- Closes the lower end of a gripper's air cylinder. Datum: the plug's face that rests on its retaining ring.
- Seat: 51 mm bore, narrowing to 50 mm from 3 mm above the datum. An O-ring 51 × 1.5 lies in the seat's own groove, centred 2 mm up.
- Ring: spiral, 0.8 mm thick, 44.2 mm inside. To fit it, the plug must go about 0.3 mm deeper.
- The gripper's mounting face is 2.8 mm below the datum; nothing may pass it.
- Piston at its lowest: a 22 mm hub 0.5 mm above the datum, flaring at 45° to a flat rim 4.1 mm up. Keep 0.5 mm clear of it.
- Load: 7 bar from above, 1.4 kN; no contact with the piston.
- 1,000 a year, low weight wanted.

The plug takes only air pressure, with no blows and no rubbing, so anodised 6061-T6 turned from bar is enough.

Its rim is 50.9 mm across, 0.1 mm under the seat, and 3.6 mm thick, which leaves 0.5 mm to the piston's rim. With the seal groove in the seat, the plug's edge stays whole and bears on the ring at full thickness. A 30° cone, 0.8 mm long, leads it through the O-ring and lets it go 0.3 mm deeper while the ring goes in.

The piston's hub needs a dish 23 mm across at the floor, opening at 45°. The dish goes down to the datum, so the metal under it has to come from below. A hub 42 mm across passes inside the ring and adds 2.4 mm, ending 0.4 mm short of the mounting face.

Face, dish, cone and sealing rim are turned in one chucking; the hub follows from the other side.

CAD program (CadQuery, mm):

```python
"""Bore plug."""

import math
import cadquery as cq

LEAD_ANGLE = 30  # of the lead-ins that a seal passes
LEAD_RUN = 1 / math.tan(math.radians(LEAD_ANGLE))
SEAT_D = 51
PLUG_PLAY = 0.1
PLUG_T = 3.6
PLUG_CONE = 0.8  # leads it through its seal, and stops it 0.3 deeper while the ring is fitted
PLUG_HUB_D = 42  # at its root
PLUG_HUB_H = 2.4
PISTON_HUB_D = 22
PISTON_GAP_UNDER = 0.5  # it never touches the plug, and air reaches the whole face at each end of the stroke
PLUG_DISH_D = PISTON_HUB_D + 2 * PISTON_GAP_UNDER


def section(points):
    """Half a turned piece's section, from (radius, z) corners."""
    return cq.Workplane("XZ").polyline(points).close()


r, hub, dish = (SEAT_D - PLUG_PLAY) / 2, PLUG_HUB_D / 2, PLUG_DISH_D / 2
plug = section([
    (0, -PLUG_HUB_H), (hub - PLUG_HUB_H, -PLUG_HUB_H), (hub, 0), (r, 0), (r, PLUG_T - PLUG_CONE),
    (r - PLUG_CONE / LEAD_RUN, PLUG_T), (dish + PLUG_T, PLUG_T), (dish, 0), (0, 0),
]).revolve(360, (0, 0, 0), (0, 1, 0))

result = plug
```
